Please design the left-hand cover of a robot's forearm. It hides circuit boards and cables that reach y 43. Datum: the elbow axis, with x forward along the forearm's roll axis, y left and z up.

The casting's edge lies at y 27 from x 110 to 270, then steps in to y -6; the inner corner of that step is rounded R15. Six M4 threads on the y 27 face stand at x 117 (z ±40), 187 and 263 (z ±49).

The cover continues the casting's surface: left side at y 58 at the rear and 55 further on, top and bottom at z ±58 to ±60. From x 268 the surface slopes inward, through y -10 at x 290 and y -52 at x 305.

That slope has an opening round the roll axis, 62 wide, 90 high, corners R28. Fitters put a long driver through it, and the cover must close it. Knocks only, no load. 1,500 yearly.

One moulding can close both the side and the driver opening, so a fitter removes a single piece to bare both. The boards are then in reach; for the driver to reach all the screws, boards and motors must come out too. It is ABS, injection moulded, with a 2.5 mm wall. Its inside lies at about y 52, clear of the cables at 43.

At the front the shell follows the slope and ends in a tongue that fills the opening. The tongue is 0.6 mm smaller all round, the same gap as along the rest of the seam, so it enters without rubbing.

At the back the end edge leans about 3°, so the cover does not scrape along the casting as it goes on.

Six screws hold it, each through a foot that stands on the casting and sets the gap. The heads lie in recesses 9 mm wide that run out through the top or bottom edge. These open by 1.5° a side for the mould and have 3 mm of floor under the head.

CAD program (build123d, mm):

```python
"""Motor cover."""

import math
from collections import namedtuple
from functools import cache
from build123d import *

J2_FORWARD = 100
J2_HEIGHT = 412
FOREARM = 400
COVER_WALL = 2.5
SEAM = 0.6
WELL_D = 9
WELL_FLOOR = 3
WELL_DRAFT = 1.5
CLEAR = {3: 3.4, 4: 4.5, 5: 5.5, 8: 9}
J1_FACE = 265
DOME_R = 76
DOME_LEAN = 39
SHOULDER_ROWS = [((75, J1_FACE), (-75, J1_FACE), 75, 75, 2), ((77, 277), (-75, 288), 75, 75, 2.03), ((82, 289), (-73, 312), 75, 74, 2.15),
                 ((90, 300), (-65, 337), 75, 73, 2.3), ((99, 309), (-53, 362), 75, 72, 2.45), ((109, 319), (-38, 386), 74, 71, 2.55),
                 ((119, 328), (-20, 409), 73, 70, 2.6), ((129, 337), (2, 430), 72, 70, 2.6), ((138, 345), (26, 450), 71, 70, 2.6)]
DOME_WIDTH, DOME_FULLNESS = 70, 2.6
SEAM_SLOPE = 28
SHOULDER_SEAM = Plane(Pos(48, 0, 414) * Rot(0, -SEAM_SLOPE, 0))
SHOULDER_WELLS = [(-8, 62, 90), (103, 25, 35), (-58, -50, -115)]  # place on the seam, and the way the scoop opens
HUB_NOTCH = (22, -22, 390)  # of the shoulder's cover, which shares the functions below but is not drawn here
HUB_NOTCH_R, HUB_BLEND_R = 12, 25
J4_FACE = 106
FOREARM_ROWS = [(J4_FACE, -58, 58, 58, 2, 2, 0), (120, -59, 58, 58, 2.05, 2.05, 0), (136, -67, 57, 58.5, 2.3, 2.3, 0), (160, -104, 56, 59, 3.4, 2.8, 0),
                (180, -129, 55, 59.5, 5, 3.2, 0), (205, -134, 55, 59.5, 6, 3.5, 0), (254, -134, 55, 59.5, 6, 3.6, 0), (266, -134, 53, 59, 6, 3.6, -3),
                (274, -134, 41, 58.5, 6, 3.7, -15), (290, -134, -10, 56.5, 6, 4, -58), (305, -134, -52, 55, 5.5, 4.4, -84), (321, -134, -67, 54, 5, 4.2, -91),
                (348, -134, -70, 54.5, 5, 4, -92), (FOREARM, -134, -70, 56, 5, 4, -92)]
MOTOR_SEAT = 27
CHEEK_BLEND_R = 15  # the loaded rim runs into the cheek's wall in a curve
MOTOR_SEAM = [(50, 70), (108.5, 70), (110.5, MOTOR_SEAT), (269, MOTOR_SEAT), (271, -6, CHEEK_BLEND_R), (520, -6)]
DRIVER_BAY, DRIVER_BAY_R = (62, 90), 28  # a bay in that wall, round the J4 axis, lets a straight driver reach the J4 screws; the cover fills it
MOTOR_WELLS = [(x, side * z, side * 90) for x, z in ((117, 40), (187, 49), (263, 49)) for side in (1, -1)]


def polar(r, angle, centre=(0, 0)):
    return centre[0] + r * math.cos(math.radians(angle)), centre[1] + r * math.sin(math.radians(angle))


def bolt_circle(d, count, start=None):
    return [polar(d / 2, (180 / count if start is None else start) + 360 * k / count) for k in range(count)]


def facing_left(y, x=0, z=0):
    return Plane((x, y, z), x_dir=(1, 0, 0), z_dir=(0, 1, 0))


CUT = Mode.SUBTRACT
Holes = namedtuple("Holes", "plane spots d depth kind")  # kind: "drill", "ream" or "tap" go through, "blind" is tapped, "dowel" is blind and reamed


def disc(plane, d, z0, z1, spots=((0, 0),), mode=Mode.ADD, taper=0):
    with BuildSketch(plane.offset(z0)) as outline:
        with Locations(*spots):
            Circle(d / 2)
    extrude(outline.sketch, z1 - z0, taper=taper, mode=mode)


def slab(plane, size, radius, z0, z1, spots=((0, 0),), mode=Mode.ADD, taper=0):
    with BuildSketch(plane.offset(z0)) as outline:
        with Locations(*spots):
            RectangleRounded(*size, radius) if radius else Rectangle(*size)
    extrude(outline.sketch, z1 - z0, taper=taper, mode=mode)


def tongues(plane, d, length, z0, z1, spots, mode=Mode.ADD, taper=0):
    """Round-ended bars, each from (x, y) toward its angle."""
    with BuildSketch(plane.offset(z0)) as outline:
        for x, y, angle in spots:
            with Locations(polar(length / 2, angle, (x, y))):
                SlotCenterToCenter(length, d, rotation=angle)
    extrude(outline.sketch, z1 - z0, taper=taper, mode=mode)


def figure(plane, points):
    """A closed outline; a third number rounds that corner."""
    with BuildSketch(plane) as outline:
        Polygon(*[p[:2] for p in points], align=None)
        for x, y, radius in (p for p in points if len(p) > 2):
            fillet(outline.vertices().sort_by_distance((x, y, 0))[0], radius)
    return outline.sketch


def prism(plane, points, z0, z1, mode=Mode.ADD):
    extrude(figure(plane.offset(z0), points), z1 - z0, dir=plane.z_dir, mode=mode)


def oval(a, b, right, left, n_right, n_left, mid=0):
    """Points round a section through the side-view points a and b, from y = right to left. n: 2 an ellipse, 6 nearly square."""
    points = []
    for c, s in bolt_circle(2, 28):
        n, reach = (n_left, left - mid) if s > 0 else (n_right, mid - right)
        r = (abs(c) ** n + abs(s) ** n) ** (-1 / n)
        points.append(((a[0] + b[0] + (a[0] - b[0]) * c * r) / 2, mid + reach * s * r, (a[1] + b[1] + (a[1] - b[1]) * c * r) / 2))
    return points[17:] + points[:17]


def eased(rows, count):
    """Rows at even steps, on curves that pass through the given ones without overshoot."""
    steps = [math.dist(a[:4], b[:4]) for a, b in zip(rows, rows[1:])]
    rates = [[(v - u) / h for u, v in zip(a, b)] for a, b, h in zip(rows, rows[1:], steps)]
    slopes = [rates[0], *([2 * p * q / (p + q) if p * q > 0 else 0 for p, q in zip(a, b)] for a, b in zip(rates, rates[1:])), rates[-1]]
    out = []
    for i in range(count):
        s, k = i * sum(steps) / (count - 1), 0
        while k < len(steps) - 1 and s > steps[k]:
            s, k = s - steps[k], k + 1
        t, h = s / steps[k], steps[k]
        out.append([(1 + 2 * t) * (1 - t) ** 2 * a + t * (1 - t) ** 2 * h * p + t * t * (3 - 2 * t) * b + t * t * (t - 1) * h * q
                    for a, b, p, q in zip(rows[k], rows[k + 1], slopes[k], slopes[k + 1])])
    return out


def skin(rings):
    """One smooth solid through closed rings of points. The four quarters of a ring meet at a hair's angle, which keeps the loft from twisting."""
    def outline(ring):
        n, p = len(ring), [Vector(q) for q in ring] * 2
        way = lambda k: ((p[k + 1] - p[k - 1]) * 8 - (p[k + 2] - p[k - 2])) / 12
        cuts = [n * k // 4 for k in range(5)]
        return Wire([Edge.make_spline(p[a:b + 1], [way(a), way(b) + (p[b] - p[a]) / 10000], parameters=list(range(b - a + 1)), scale=False) for a, b in zip(cuts, cuts[1:])])
    return Solid.make_loft([outline(ring) for ring in rings])


def thinned(rows, wall):
    """The rows of a link along x, a wall further in."""
    def lean(k, i):
        a, b = rows[max(k - 1, 0)], rows[min(k + 1, len(rows) - 1)]
        return wall * math.hypot(1, (b[i] - a[i]) / (b[0] - a[0]))
    return [(r[0], r[1] + lean(k, 1), r[2] - lean(k, 2), r[3] - wall, *r[4:]) for k, r in enumerate(rows)]


def link_skin(rows):
    return skin([oval((x, h), (x, -h), right, left, *rest) for x, right, left, h, *rest in rows])


@cache
def shoulder_skin(wall=0):
    rings = []
    equator = (*(v for turn in (-90, 90) for v in polar(DOME_R, DOME_LEAN + turn, (J2_FORWARD, J2_HEIGHT))), DOME_WIDTH, DOME_WIDTH, DOME_FULLNESS)
    rows = [(*a, *b, *rest) for a, b, *rest in SHOULDER_ROWS] + [equator]
    rows = rows[:1] + [[u + (v - u) * t for u, v in zip(p, q)] for p, q in zip(rows, rows[1:]) for t in (0.25, 0.75)]
    for xa, za, xb, zb, left, right, n in rows:
        way = math.degrees(math.atan2(zb - za, xb - xa))
        rings.append(oval(polar(wall, way, (xa, za)), polar(-wall, way, (xb, zb)), wall - right, left - wall, n, n))
    for angle in (5, 15, 25, 35, 45, 55, 64, 72, 79, 85, 88.5):
        across, along = polar(1, angle)
        centre, r = polar((DOME_R - wall) * along, DOME_LEAN, (J2_FORWARD, J2_HEIGHT)), (DOME_R - wall) * across
        width, n = (DOME_WIDTH - wall) * (1 - along ** DOME_FULLNESS) ** (1 / DOME_FULLNESS), 2.2 + (DOME_FULLNESS - 2.2) * across ** 2
        rings.append(oval(polar(r, DOME_LEAN - 90, centre), polar(r, DOME_LEAN + 90, centre), -width, width, n, n))
    return skin(rings)


@cache
def forearm_skin(wall=0):
    rows = thinned(eased(FOREARM_ROWS, 34), wall)
    x, right, left, h, n_right, n_left, mid = rows[-1]
    for angle in (13, 26, 39, 52, 64, 75, 84):
        c, s = polar(1, angle)
        f = (1 - s ** 8) ** (1 / 5)
        rows.append((x + h * s, mid + (right - mid) * f, mid + (left - mid) * f, h * c, 3 + (n_right - 3) * c, 3 + (n_left - 3) * c, mid))
    return link_skin(rows)


Cover = namedtuple("Cover", "skin seat wells seam scoop", defaults=(None, 0))
SHOULDER_COVER = Cover(shoulder_skin, SHOULDER_SEAM, SHOULDER_WELLS)
MOTOR_COVER = Cover(forearm_skin, facing_left(MOTOR_SEAT), MOTOR_WELLS, MOTOR_SEAM)


def beyond_seam(cover, gap, mode):
    """All that lies on the cover's side of its seam."""
    if cover is SHOULDER_COVER:
        with BuildPart() as side:
            slab(cover.seat, (400, 400), 0, gap, 90)
            slab(Plane.XY.offset(HUB_NOTCH[2]), (300 + 2 * gap, 300 + 2 * gap), HUB_NOTCH_R + gap, 0, 105, [(HUB_NOTCH[0] + 150, HUB_NOTCH[1] - 150)], CUT, 3)
            rim = side.faces().filter_by(cover.seat).sort_by(Axis(cover.seat.location))[0]
            fillet(rim.edges().sort_by_distance(HUB_NOTCH)[:3], HUB_BLEND_R - gap)
        return add(side.part, mode=mode)
    if not cover.seam:
        return slab(cover.seat, (1200, 1200), 0, gap, 200, mode=mode)
    ways = [math.degrees(math.atan2(b[1] - a[1], b[0] - a[0])) for a, b in zip(cover.seam, cover.seam[1:])]
    line = [(*polar(gap / math.cos(math.radians(b - a) / 2), (a + b) / 2 + 90, p), *(r - gap for r in p[2:])) for p, a, b in zip(cover.seam, ways[:1] + ways, ways + ways[-1:])]
    with BuildPart() as side:
        prism(Plane.XY, line + [(line[-1][0], 200), (line[0][0], 200)], -200, 200)
        if cover is MOTOR_COVER:
            slab(Plane.YZ, [v - 2 * gap for v in DRIVER_BAY], DRIVER_BAY_R - gap, line[-2][0], line[-1][0])
    add(side.part, mode=mode)


def cover_screws(cover):
    return Holes(cover.seat, [w[:2] for w in cover.wells], 4, 9, "blind")


def screw_wells(cover, wall):
    """The scoops in which the screw heads lie; with a wall, their backs."""
    d, floor = WELL_D + 1.6 * wall, 0 if wall else WELL_FLOOR
    if not cover.scoop:
        return tongues(cover.seat, d, 25, floor, 60, cover.wells, CUT, -WELL_DRAFT)
    for x, y, _ in cover.wells:
        side, r = math.copysign(1, y), d / 2
        with BuildSketch(cover.seat.offset(floor)) as outline:
            Polygon(*[(x + 9, y - side * 7), (x - 3, y + side * 16), (x - cover.scoop, y - side * 3)][::int(side)], align=None)
            offset(amount=r - 3)
        extrude(outline.sketch, 30, taper=-2 * WELL_DRAFT, mode=CUT)


def cover_side(cover):
    """A cover stands on a foot at each screw, which leaves an even gap along its seam."""
    with BuildPart() as part:
        beyond_seam(cover, SEAM, Mode.ADD)
        tongues(cover.seat, WELL_D - 1, 150, 0, 2, cover.wells)
    return part.part


def cover_outside(cover):
    with BuildPart() as part:
        add(cover.skin())
        add(cover_side(cover), mode=Mode.INTERSECT)
        screw_wells(cover, 0)
    return part.part


def cover_room(cover):
    with BuildPart() as part:
        add(cover.skin(COVER_WALL))
        beyond_seam(cover, -2, Mode.INTERSECT)
        screw_wells(cover, COVER_WALL)
    return part.part


def cover_shell(cover):
    add(cover_outside(cover))
    add(cover_room(cover), mode=CUT)
    disc(cover.seat, CLEAR[4], 0, WELL_FLOOR, cover_screws(cover).spots, CUT)


with BuildPart() as part:
    cover_shell(MOTOR_COVER)

result = part.part
```
